- Last gear of a toy servo. It drives the output shaft, but must let the shaft slip when a child forces the arm, and then catch again.
- Datum: shaft axis, at the underside of the shaft's spring ring.
- Shaft: 9.0 mm across above 3.0 mm. From 0 to 3.0 mm it carries a spring ring, 15.4 mm across, with two opposite noses: tips at 8.4 mm radius, flanks at 50°. The ring gives way when the tips are pressed in to 8.1 mm.
- Driving pinion: module 0.5, 10 teeth, shifted by +0.35, axis 13.2 mm away, top at 3.9 mm.
- Room: from -0.5 mm (another gear's wheel) to 4.5 mm (the roof). A boss stands 11.3 mm from the axis.
- Torque: 0.40 N m peak; slip at 0.6 N m nominal, 0.9 at most.
- Ratio wanted: 4.3:1. Greased. 120,000 a year.

The ratio asks for 43 teeth of module 0.5. They reach 11.1 mm radius, just inside the boss. Peak torque puts 0.40 / 0.01075 = 37 N on a tooth; over 3.9 mm of shared face and with a form factor of 0.3 that is about 64 MPa, and 95 at nominal slip. Acetal would yield, so the gear is moulded in glass-filled nylon. At 0.9 N m the stress passes 140 MPa, which remains a risk to test.

To fit the clutch into the same height, the gear is a cup over the spring ring. Its bore of 16.2 mm holds the noses pressed in while they slip. Twelve notches let them out to their full radius, so the shaft catches again within 30°. Between notch and tooth root 1.4 mm of rim remains.

A web of 1.3 mm closes the cup and turns on the shaft with 0.04 mm of play. The tool parts at the back and feeds through the rim.

The part in build123d (millimetres):

```python
"""Servo output gear. A cup over the clutch; its web turns on the output shaft when that slips.

The shaft's axis is z; the brief's datum, the underside of the spring ring, lies at z = 10.1.
"""

import functools
import math
from build123d import *

DRAFT = 0.6
LEAD_IN = 0.3
Z = Vector(0, 0, 1)
ADD, CUT = Mode.ADD, Mode.SUBTRACT


def polar(radius, degrees, centre=(0, 0)):
    return centre[0] + radius * math.cos(math.radians(degrees)), centre[1] + radius * math.sin(math.radians(degrees))


def discs(d, *centres):
    with BuildSketch() as outline:
        with Locations(*(centres or [(0, 0)])):
            Circle(d / 2)
    return outline.faces()


def prisms(outline, start, end, plane=Plane.XY, draft=DRAFT):
    """The outline from start to end along the plane's normal, narrowing toward end by the draft."""
    solids = []
    for face in outline:
        face = face if face.normal_at().Z > 0 else -face
        solid = Solid.extrude_taper(face, Z * abs(end - start), draft) if draft else Solid.extrude(face, Z * abs(end - start))
        grows_up = solid.center().Z > 0
        solids.append(plane.offset(start).location * (solid if grows_up == (end > start) else solid.mirror(Plane.XY)))
    return solids


def pad(outline, start, end, plane=Plane.XY, draft=DRAFT, mode=ADD):
    add(prisms(outline, start, end, plane, draft), mode=mode)


def pocket(outline, start, end, plane=Plane.XY, draft=DRAFT):
    add(prisms(outline, start, end, plane, draft), mode=CUT)


def lead_in(d, centre, face, way):
    """Chamfers a hole's mouth; way (1 or -1 along z) points into the piece."""
    add(Solid.make_cone(d / 2 + LEAD_IN + 0.1, d / 2 - 0.1, LEAD_IN + 0.2, Plane((*centre, face - way * 0.1), z_dir=Z * way)), mode=CUT)


def straight_seat(d, centre, mouth, end):
    """A bore that grips or guides: it has a lead-in and no draft."""
    pocket(discs(d, centre), mouth, end, draft=0)
    lead_in(d, centre, mouth, math.copysign(1, end - mouth))


PRESSURE, BACKLASH, SHIFT = math.radians(20), 0.12, 0.35
WHEEL = 43
SERVO_MODULE = 0.5
GEAR_PLAY = 0.08


@functools.cache
def teeth(module, count, shift=0.0, turn=0.0, only=None):
    """Involute teeth, the first at the angle turn; where only gives a number of them, the rest of the rim is plain."""
    involute = lambda angle: math.tan(angle) - angle
    pitch = module * count / 2
    base, root, tip = pitch * math.cos(PRESSURE), pitch - module * (1.25 - shift), pitch + module * (shift + (0.85 if shift > 0 else 1))
    half = lambda r: math.degrees((math.pi / 2 + 2 * shift * math.tan(PRESSURE) - BACKLASH) / count + involute(PRESSURE) - involute(math.acos(min(base / r, 1))))
    foot = max(base, root)
    flanks = [[polar(r, s * half(r)) for r in (foot, 0.6 * foot + 0.4 * tip, tip)] for s in (-1, 1)]
    with BuildSketch() as tooth:
        with BuildLine():
            for flank in flanks:
                ThreePointArc(*flank)
            Line(flanks[0][2], flanks[1][2])
            Polyline(flanks[0][0], polar(root - module / 2, -half(foot)), polar(root - module / 2, half(foot)), flanks[1][0])
        make_face()
    with BuildSketch() as outline:
        Circle(root)
        with PolarLocations(0, only or count, turn, 360 * (only or count) / count):
            add(tooth.sketch)
    return outline.faces()


def wheel_teeth(module, count=WHEEL):
    return teeth(module, count, -SHIFT)


OUTPUT_RIM = 10.1
OUTPUT_TOP = 14.4
OUTPUT_D = 9
CLUTCH_TOP = 13.1
CLUTCH_R = 8.1
CLUTCH_RING = (6.7, 7.7)
CLUTCH_LIFT = 0.3
CLUTCH_FLANK = 50
CLUTCH_NOTCHES = range(0, 360, 30)


def clutch_noses(angles, tip):
    """The clutch's noses out to the radius tip, or the notches that they lie in."""
    root = CLUTCH_RING[1] - 0.3
    half = lambda r: 0.35 + (CLUTCH_R + CLUTCH_LIFT - r) / math.tan(math.radians(CLUTCH_FLANK))
    with BuildSketch() as outline:
        with Locations(*[Rot(0, 0, angle) for angle in angles]):
            Polygon((root, -half(root)), (tip, -half(tip)), (tip, half(tip)), (root, half(root)), align=None)
    return outline.faces()


with BuildPart() as piece:
    pad(wheel_teeth(SERVO_MODULE), OUTPUT_RIM, OUTPUT_TOP, draft=0)
    pocket(clutch_noses(CLUTCH_NOTCHES, CLUTCH_R + CLUTCH_LIFT + 0.1), OUTPUT_RIM, CLUTCH_TOP, draft=0)
    straight_seat(2 * CLUTCH_R, (0, 0), OUTPUT_RIM, CLUTCH_TOP)
    straight_seat(OUTPUT_D + GEAR_PLAY / 2, (0, 0), CLUTCH_TOP, OUTPUT_TOP)

result = piece.part
```
